Inside a robot joint, this part divides the greased gear from the dry motor and carries the front end of the motor shaft. Heights are from the gear's end face. It sits in a Ø138 bore, clamped between that face and a housing ledge 5 mm above it by twelve M5 screws on Ø125, which also pass the gear's 330 N m to the housing. The shaft is Ø25 and turns at 2,000 rpm. Its bearing, 25 x 37 x 7 mm, spans 6 to 13 mm and must be free to float on a wave washer that needs 1 mm below it. A shaft seal, 25 x 32 x 4 mm, goes underneath. The motor's windings start 8 mm up, outside Ø69, and its rotor at 15 mm. The yearly need is 100.

Gear and ledge leave a 5 mm disc, so the bearing has to stand up from it in a hub.

The disc is Ø137.94 and centres itself in the Ø138 bore. Twelve 5.5 mm holes pass the screws. At about 6 kN each and a friction of 0.15, they hold 12 x 6,000 x 0.15 x 0.0625 = 675 N m, twice the gear's peak.

The hub is Ø43, which leaves a 3 mm wall round the bearing, and ends at 13 mm, 2 mm short of the rotor. It stands inside the windings, and the disc stays 3 mm below them. Its Ø37.02 seat is 8 mm deep, for bearing and washer; the bearing slides in, so the washer can load it. The Ø32 seal seat comes below.

Aluminium 6061-T6 is enough, as no ring is pressed hard into it. Rim, bearing seat and seal seat are turned in one chucking, which keeps the shaft true to the gear.

The part in build123d (millimetres):

```python
"""Large bearing flange."""

from dataclasses import dataclass
from functools import cache
from build123d import *

SKIN = 1.52
CLEAR = {3: 3.4, 4: 4.5, 5: 5.5, 6: 6.6, 8: 9, 10: 10.5}
SLIP = 0.03
LEAD_IN = 0.5
BOARD = 1.6
HERE = (Location(),)


@dataclass(frozen=True)
class Port:
    """A socket that takes a spigot, held by a ring of countersunk screws under a rubber band."""
    outer: float
    bore: float
    depth: float
    screw: int
    screw_length: int
    count: int
    set_back: float

    band = property(lambda p: (2 * p.outer - 1, 2 * p.outer + 2))  # inside and outside of its band, which is stretched on


LARGE_PORT = Port(outer=74, bore=69, depth=11, screw=4, screw_length=12, count=12, set_back=6)


@dataclass(frozen=True)
class Size:
    """One size of joint module. Heights run from the seam at the output toward the cap; the side port points along x."""
    name: str
    port: Port
    radius: float
    drop: float  # seam to the port's axis
    reach: float  # axis to the port's face
    rim: float  # middle of the slanted rim
    top: float
    gear_foot: float  # from here on
    roller_width: float
    cup_length: float
    tooth_width: float
    pitch_radius: float
    race: float
    race_bore: float
    flange: float
    gear_screw: tuple  # thread, length, count, radius
    output_screw: tuple
    stator: float
    air_gap: float
    stack: float
    winding: float
    shaft: float
    bearing: float
    seal: float
    tube: float
    tube_seat: float  # across its turned ends
    star: float
    lining: float  # across the friction washers
    disc: tuple  # disc spring: outside, inside, thickness
    discs: int  # how many are nested
    flats: float  # across the shaft's tail
    clip: tuple  # DIN 471: groove, back, lugs
    pin: float
    spring: tuple  # wire, outside
    lead_pitch: float
    pads: float  # axis to the board's pads for the motor's leads
    amps: float  # in each of them at rated torque

    roller_top = property(lambda s: s.gear_foot + s.roller_width)
    gear_top = property(lambda s: s.roller_top + s.cup_length)
    ledge = property(lambda s: s.gear_top + s.flange)
    ledge_top = property(lambda s: s.gear_foot + s.gear_screw[1] + 1)
    front_bearing = property(lambda s: s.gear_top + 6)
    iron = property(lambda s: s.front_bearing + BEARING_WIDTH + 2)
    rear_bearing = property(lambda s: s.iron + s.stack + s.winding + 2)
    deck = property(lambda s: s.rear_bearing + BEARING_WIDTH + BEARING_LIP)
    board = property(lambda s: s.deck + STANDOFF)
    cap_seat = property(lambda s: s.board + BOARD + STANDOFF)
    post_radius = property(lambda s: s.radius - 10)
    pin_radius = property(lambda s: s.star + 2.2)
    lead_radius = property(lambda s: max(s.stator - 6.5, s.star + 1.5))
    board_edge = property(lambda s: s.pads + 0.8 * s.lead_pitch)
    seat = property(lambda s: s.bearing + 0.01)  # H7
    shaft_bore = property(lambda s: 0.8 * s.shaft)
    shaft_end = property(lambda s: s.shaft - 0.5)
    tail = property(lambda s: s.shaft - SLIP)
    disc_seat = property(lambda s: PACK_FOOT - s.discs * s.disc[2] - DISC_CONE)
    shaft_top = property(lambda s: s.board - CHIP_HEIGHT - CHIP_GAP - RING_DISC)
    ring_seat = property(lambda s: s.board + BOARD + CHIP_HEIGHT + CHIP_GAP)
    hub_top = property(lambda s: s.gear_foot + 3)
    tube_top = property(lambda s: s.ring_seat + RING_HEIGHT)
    guard_seat = property(lambda s: s.tube_seat / 2 - 1)


LARGE = Size("Large", LARGE_PORT, radius=75, drop=86, reach=90, rim=148, top=180,
             gear_foot=9, roller_width=16, cup_length=36, tooth_width=14, pitch_radius=40, race=48, race_bore=20, flange=5,
             gear_screw=(5, 65, 12, 62.5), output_screw=(6, 20, 12, 38), stator=55, air_gap=33, stack=33, winding=7,
             shaft=12.5, bearing=18.5, seal=16, tube=15.88, tube_seat=15, lead_pitch=7.2, pads=48, amps=14,
             star=26, lining=36, disc=(39.6, 25.5, 0.5), discs=4, flats=23, clip=(23.9, 3, 4.4), pin=6, spring=(0.4, 7.4))
BEARING_WIDTH = 7
WAVE_ROOM = 1
STANDOFF = 15
BEARING_LIP = 2
CLIP_SEAT = 8.7
LINING = 0.5
DISC_CONE = 0.2
STAR_HEIGHT = CLIP_SEAT - 2 * SKIN - LINING
PACK_FOOT = STAR_HEIGHT - LINING - SKIN
RING_DISC = 1.5
RING_HEIGHT = 6
CHIP_HEIGHT = 0.9
CHIP_GAP = 0.4


def outline(points, plane=Plane.XY):
    """A sketch through corners (u, v); a third number chamfers that corner or, if negative, rounds it."""
    with BuildSketch(plane) as sketch:
        with BuildLine():
            Polyline(*[p[:2] for p in points], close=True)
        make_face()
        for u, v, size in (p for p in points if len(p) == 3):
            corner = sketch.vertices().sort_by_distance((u, v, 0))[0]
            chamfer(corner, size) if size > 0 else fillet(corner, -size)
    return sketch.sketch


def turned(points, at=HERE, mode=Mode.ADD):
    """Revolves corners (radius, z) about z."""
    solid = revolve(outline(points, Plane.XZ), Axis.Z, mode=Mode.PRIVATE)
    with Locations(*at):
        add(solid, mode=mode)


def rod(d, z0, z1, at=HERE, mode=Mode.ADD):
    with Locations(*[place * Pos(0, 0, (z0 + z1) / 2) for place in at]):
        Cylinder(d / 2, abs(z1 - z0), mode=mode)


def bore(d, z0, z1, at=HERE):
    rod(d, z0, z1, at, Mode.SUBTRACT)


def circle_of(count, radius, z=0.0):
    """Even places on a circle, half a step off the x axis."""
    return [Rot(0, 0, (k + 0.5) * 360 / count) * Pos(radius, 0, z) for k in range(count)]


@cache
def make_bearing_flange(s):
    """Carries the shaft seal and the front bearing, which floats on a wave washer, and is clamped between the gear's end face and the housing's ledge.
    That end face is at z = gear_top, which is 61 in the large size."""
    thread, _, count, radius = s.gear_screw
    rim, top = s.port.bore - SLIP, s.front_bearing + BEARING_WIDTH
    with BuildPart() as flange:
        turned([(s.seal, s.gear_top, LEAD_IN), (rim, s.gear_top, LEAD_IN), (rim, s.ledge, LEAD_IN), (s.bearing + 3, s.ledge, -1), (s.bearing + 3, top),
                (s.seat, top, LEAD_IN), (s.seat, s.front_bearing - WAVE_ROOM), (s.seal, s.front_bearing - WAVE_ROOM)])
        bore(CLEAR[thread], s.gear_top, s.ledge, circle_of(count, radius))
    return flange.part


result = make_bearing_flange(LARGE)
```
